- Connects a busbar to the circuit inside a potted thyristor module; 200,000 a year.
- Datum: busbar screw axis, x across, y along, heights from the heat sink.
- Circuit: solderable copper at height 4.0 mm, x 0.5 to 7, y −4.5 to 5 mm.
- Cover, lowered on after soldering: slot 1.6 × 10.4 mm at x = −6.1 mm; pedestal top at 28.8 mm. An M5 nut then drops into the pedestal. Busbar face at 30 mm.
- Chamber walls at x = ±8.3 mm. A gate wire reaches 8.0 mm high, and a dam crosses above 12.4 mm.
- Soft gel up to 13.6 mm, hard resin to 18.3 mm.
- Next terminal's edge: y = −15 mm; 8 mm clearance needed.
- Loads: 235 A rms, 3 Nm on the screw, 100 N pull, 200 N push. The case's stiffness is at least 1,700 N/mm. Heating cycles must not crack the solder.

A straight leg would pass nearly all of a pull to the solder, so this strip has an anchor and a spring. Resin fills a 2.5 mm hole in the leg, and 100 N shears that peg on two faces at 100 / 9.8 mm² = 10 MPa. Below it a level arm, 12.6 mm long, flexes in the gel. I estimate 480 N/mm, so 100 × 480 / (480 + 1,700) = 22 N reaches the sole.

The strip is 1.2 mm copper, which fills the height between pedestal and busbar face. The hole leaves 9 mm² of the 10 mm wide leg, or 26 A/mm².

The top stays straight until the cover is on, then folds over the nut and keeps it in. The 6.6 × 5.8 mm screw hole is long across the module, which allows for variation in the fold. A push goes into the pedestal.

A progressive die suits the volume; the strip is nickel plated.

CAD program (build123d, mm):

```python
"""AC terminal."""

from build123d import *

WIDTH = 20
HEIGHT = 30
AC_Y, PITCH = 25, 20
STRIP_T, BEND_R, LEG_X = 1.2, 1, -6.1
PAD_W, PAD_TIP, PAD_CUT, PAD_HOLE = 10, 6.7, (2, 1.3), (6.6, 5.8)
SOLE_W = 8
SOLE_TIP = 0.7
SOLE_Y = 25
RISER_X, ARM_Z, ANCHOR_D, ANCHOR_Z = 6.5, 9.8, 2.5, 15.8
CRANK_FAR, CRANK_NEAR, CRANK_R = (4, -1.2), (-3.6, 1.6), 1
BASE_T = 3
CERAMIC_T = 0.38
FOIL_T = 0.3
CERAMIC_Z = BASE_T + FOIL_T  # the solder between the layers has no thickness
LAND_Z = CERAMIC_Z + CERAMIC_T
SPACER_Z = LAND_Z + FOIL_T


def bent_section(line, thickness):
    """The section of a strip that is bent along a middle line."""
    with BuildSketch() as section:
        with BuildLine():
            FilletPolyline(*line, radius=BEND_R + thickness / 2)
        trace(line_width=thickness)
    return section.sketch


def crank(shift):
    """The corners of a terminal's arm, as (x, y): along its far edge to the leg, and back along its near edge."""
    return ([(CRANK_FAR[0], shift + SOLE_W / 2), (CRANK_FAR[1], PAD_W / 2)],
            [(CRANK_NEAR[0], -PAD_W / 2), (CRANK_NEAR[1], shift - SOLE_W / 2)])


shift = SOLE_Y - AC_Y

low, high = SPACER_Z + STRIP_T / 2, HEIGHT - STRIP_T / 2
(far, near), (cut_x, cut_y) = crank(shift), PAD_CUT
line = [(SOLE_TIP, low), (RISER_X, low), (RISER_X, ARM_Z), (LEG_X, ARM_Z), (LEG_X, high), (PAD_TIP, high)]
with BuildPart() as strip:
    # The widths of arm, sole and leg, cut to the bent section
    with BuildSketch(Plane.XY.offset(ARM_Z)) as arm:
        Polygon((WIDTH, shift + SOLE_W / 2), *far, (-WIDTH, PAD_W / 2), (-WIDTH, -PAD_W / 2), *near,
                (WIDTH, shift - SOLE_W / 2), align=None)
        fillet(arm.vertices().filter_by_position(Axis.X, LEG_X, RISER_X), CRANK_R)
    extrude(amount=STRIP_T, both=True)
    with Locations((0, shift, ARM_Z - STRIP_T)):
        Box(WIDTH, SOLE_W, HEIGHT, align=(Align.CENTER, Align.CENTER, Align.MAX))
    with Locations((0, 0, ARM_Z + STRIP_T)):
        Box(WIDTH, PAD_W, HEIGHT, align=(Align.CENTER, Align.CENTER, Align.MIN))
    with BuildSketch(Plane.XZ):
        add(bent_section(line, STRIP_T))
    extrude(amount=PITCH, both=True, mode=Mode.INTERSECT)
    with Locations(Pos(LEG_X, 0, ANCHOR_Z) * Rot(0, 90, 0)):
        Hole(ANCHOR_D / 2)
    with BuildSketch(Plane.XY.offset(HEIGHT)):
        Polygon((PAD_TIP, PAD_W / 2 - cut_y), (PAD_TIP, PAD_W / 2), (PAD_TIP - cut_x, PAD_W / 2), align=None)
        mirror(about=Plane.XZ)
        SlotOverall(*PAD_HOLE)
    extrude(amount=-STRIP_T, mode=Mode.SUBTRACT)

result = strip.part
```
